Inside a robot's hollow column a counterweight runs up and down beside an 8 mm control cable, and something must keep the two apart. Measured from the column's centre line, the weight's side is at 84 mm and the wall's inner face at 145; above the floor, the weight works between 260 and 2,560 mm. The cable arrives from below at 145 mm. At the top it must bend inward, at 24 mm radius or more, to pass a hole 70 mm from the centre line at 2,755 mm. There is no load but the cable's own weight and its slap. 300 are needed a year.

A rigid guard over the weight's whole working path is safer than clips, which could let a loop of cable sag into it. A plain round tube does this in one piece and has no edges along its length.

I choose 20 x 2 mm mild steel tube, which can be welded to the column wall. Its 16 mm bore passes the 8 mm cable easily. Lying against the wall, it reaches to 125 mm from the centre line, 41 mm clear of the weight.

It is sawn to 2,400 mm and stands from 200 to 2,600 mm above the floor, so it overlaps the weight's working path at both ends. Above it 155 mm remain for the cable to swing inward to its hole in an easy bend. It needs no holes or bends, but both sawn ends must be deburred, inside and out, before it is welded in, because the cable leans on their rims where it bends.

The model, in CadQuery:

```python
"""Control tube. Its lower end is z = 0, 200 mm above the floor; its axis is z, 135 mm from the column's centre line."""

import cadquery as cq

CONTROL_TUBE_D = 20
CONTROL_TUBE_WALL = 2
CONTROL_TUBE_L = 2400

d = CONTROL_TUBE_D
wall = CONTROL_TUBE_WALL
length = CONTROL_TUBE_L

result = cq.Workplane("XY").circle(d / 2).circle(d / 2 - wall).extrude(length)
```
